Link between two upright pivots; it lets an operator swing a monitor and keyboard aside by hand.

- Pivot axes are 241 mm apart.
- Each pivot has a 15.97 mm pin running in two bought bushes, 18 mm outside and 10 mm long. Friction washers of 24 mm bear above and below, 25 mm apart.
- At both ends a fixed shoulder stops the swing. It meets the arm's side 12.5 mm from the centre line and covers 6 mm of its height: from below at the first pivot, from above at the second.
- Load at the second pivot: 160 N down and 25 N m of tilt, when someone leans on the keyboard.
- Two monitor leads run along the rear side, held by a tie mount with an M4 screw 120 mm from the first pivot.
- 500 a year.

At the first pivot the moment is 160 x 0.241 + 25 = 64 N m. The washers fix the height at 25 mm and the stops fix the width at 25 mm, so a square bar of 6061 suits both. It is milled in two clampings, with rounded ends.

The weakest section runs through an eye. The 18 mm bore leaves 7 mm of width, and 64 000/729 mm³ = 88 MPa, about a third of the alloy's yield. A solid section of the arm sees 25 MPa.

Each eye is bored straight through in one pass for both bushes. Two bushes of 10 mm leave a gap between them, so they hold the pin near the ends of the bore, where tilt loads it most.

The flanks stay flat and full height, as they meet the stop shoulders. The only other feature is the M4 thread for the tie mount, at mid-height on the rear side.

The part in CadQuery (millimetres):

```python
"""Arm."""

import cadquery as cq

PITCH = {3: 0.5, 4: 0.7, 5: 0.8, 6: 1.0, 8: 1.25}
ARM_S = 25
ARM_L = 241
ARM_TIE = 120
EYE_D = 18


def drill(face, d, deep):
    return face.circle(d / 2).extrude(deep)


def tap(face, d, deep):
    """A blind thread, with its core hole three pitches deeper."""
    core = drill(face, round(d - PITCH[d], 1), deep + 3 * PITCH[d])
    return drill(face, d, deep).union(core)


back = cq.Workplane("XZ", origin=(ARM_TIE, ARM_S / 2, ARM_S / 2))

arm = (
    cq.Workplane("XY")
    .center(ARM_L / 2, 0)
    .slot2D(ARM_L + ARM_S, ARM_S)
    .extrude(ARM_S)
    .faces(">Z")
    .workplane(origin=(0, 0, ARM_S))
    .pushPoints([(0, 0), (ARM_L, 0)])
    .hole(EYE_D)  # H7, for two bushes each
    .cut(tap(back, 4, 8.5))
)

result = arm
```
